The lift's ball nut hangs with its end face downward and is turned by a belt. You are designing the wheel on it. Let z = 0 be that end face, with z pointing out of the nut, so downward.

The nut is 43.5 mm across and has six M5 threads on a 36 mm circle; a 20 mm shaft passes through. The HTD 5M belt is 9 mm wide, centred at z = -4.25, and 34 teeth are required. On the nut's side, fixed screw heads reach z = -9.8 at 28.2 mm from the axis and beyond. On the other side, a separate wheel turns at z = 7, outside a radius of 24 mm. The belt must never sink onto it.

Expect 1.4 N m at peak and 3,700 rpm. One goes into each robot, 1,000 a year.

The belt runs horizontally, so its own weight lets it creep downward. So this wheel has one flange, on the lower side: 58 mm across, which is 0.8 mm more in radius than the belt's back. It ends at z = 4 and keeps 3 mm from the wheel below.

The toothed part runs from -9.5 to 1, 10.5 mm for a 9 mm belt. It reaches back over the nut, and a 43.5 mm bore centres it there. Thirty-four teeth leave about 2.5 mm of metal between groove and bore. That is thin, but the nut fills the bore, and the belt pulls only 1.4 / 0.027 = 52 N.

A 4 mm web with six 5.5 mm holes takes the M5 screws, and a 24 mm hole lets the shaft through.

The upper end has no flange, so the tooth cutter can enter there. The blank is turned from 6061-T6, the grooves are milled, and anodising protects the teeth.

The part in FreeCAD (millimetres):

```python
"""Screw pulley."""

import math

import FreeCAD as App
import Part
from FreeCAD import Vector


def polar(radius, angle, centre=(0, 0)):
    return centre[0] + radius * math.cos(math.radians(angle)), centre[1] + radius * math.sin(math.radians(angle))


def bolt_circle(diameter, count, start=0, centre=(0, 0)):
    return [polar(diameter / 2, start + 360 * k / count, centre) for k in range(count)]


CLEARANCE = {3: 3.4, 4: 4.5, 5: 5.5}
LEAD_IN = 0.5
NUT_D = 43.5
NOSE_HOLES = bolt_circle(36, 6)


class HTD_5M:
    pitch = 5
    land = 0.57
    # the pulley's groove
    depth = 2.2
    groove_r = 1.6
    tip_round = 0.48


class LIFT_BELT:
    tooth = HTD_5M
    large = 34


PULLEY_WEB = 4
PULLEY_BORE = 24
SCREW_PULLEY_Z, SCREW_PULLEY_FLANGE_D = (-9.5, 1), 58


def pitch_r(tooth, teeth):
    return teeth * tooth.pitch / (2 * math.pi)


def bore(d, depth, lead_in=LEAD_IN, above=10):
    """A flat-bottomed bore below z = 0, with its lead-in."""
    hole = Part.makeCylinder(d / 2, depth - lead_in, Vector(0, 0, -depth))
    cone = Part.makeCone(d / 2, d / 2 + lead_in, lead_in, Vector(0, 0, -lead_in))
    mouth = Part.makeCylinder(d / 2 + lead_in, above)
    return hole.multiFuse([cone, mouth]).removeSplitter()


def tip_r(tooth, teeth):
    return pitch_r(tooth, teeth) - tooth.land


def groove_centres(tooth, teeth):
    """The centres of the groove on +x and of the round on the tooth's tip beside it; the round touches both the groove and the rim."""
    tip = tip_r(tooth, teeth)
    groove, corner, apart = tip - tooth.depth + tooth.groove_r, tip - tooth.tip_round, tooth.groove_r + tooth.tip_round
    angle = math.degrees(math.acos((groove**2 + corner**2 - apart**2) / (2 * groove * corner)))
    return Vector(groove, 0, 0), Vector(*polar(corner, angle), 0)


def toothed_outline(tooth, teeth, z):
    """A pulley's section: round grooves, the first on +x, between teeth with rounded tips."""
    (groove, corner), tip = groove_centres(tooth, teeth), tip_r(tooth, teeth)
    to_flank = (corner - groove).normalize()
    to_land = Vector(corner).normalize()
    flank, land = groove + to_flank * tooth.groove_r, to_land * tip
    middle = corner + (to_land - to_flank).normalize() * tooth.tip_round

    def below(p):
        return Vector(p.x, -p.y, 0)

    next_land = App.Rotation(Vector(0, 0, 1), 360 / teeth).multVec(below(land))
    one_pitch = [
        Part.Arc(below(land), below(middle), below(flank)).toShape(),
        Part.Arc(below(flank), Vector(tip - tooth.depth, 0, 0), flank).toShape(),
        Part.Arc(flank, middle, land).toShape(),
        Part.Arc(land, Vector(*polar(tip, 180 / teeth), 0), next_land).toShape(),
    ]
    edges = [edge.rotated(Vector(0, 0, 0), Vector(0, 0, 1), 360 * k / teeth) for k in range(teeth) for edge in one_pitch]
    return Part.Face(Part.Wire(edges)).translated(Vector(0, 0, z))


def nut_pulley(teeth, low, high, flange_d=0):
    """A cup over a rotary nut's nose, whose face is z = 0."""
    pulley = toothed_outline(HTD_5M, teeth, low).extrude(Vector(0, 0, high - low))
    if flange_d:
        flange = Part.makeCylinder(flange_d / 2, PULLEY_WEB - high, Vector(0, 0, high))
        pulley = pulley.fuse(flange).removeSplitter()
    nut = bore(NUT_D, -low).rotated(Vector(0, 0, 0), Vector(1, 0, 0), 180).translated(Vector(0, 0, low))
    pulley = pulley.cut(nut)
    through = PULLEY_WEB - low + 2
    pulley = pulley.cut(Part.makeCylinder(PULLEY_BORE / 2, through, Vector(0, 0, low - 1)))
    for x, y in NOSE_HOLES:
        pulley = pulley.cut(Part.makeCylinder(CLEARANCE[5] / 2, through, Vector(x, y, low - 1)))
    return pulley.removeSplitter()


result = nut_pulley(LIFT_BELT.large, *SCREW_PULLEY_Z, SCREW_PULLEY_FLANGE_D)
Part.show(result)
```
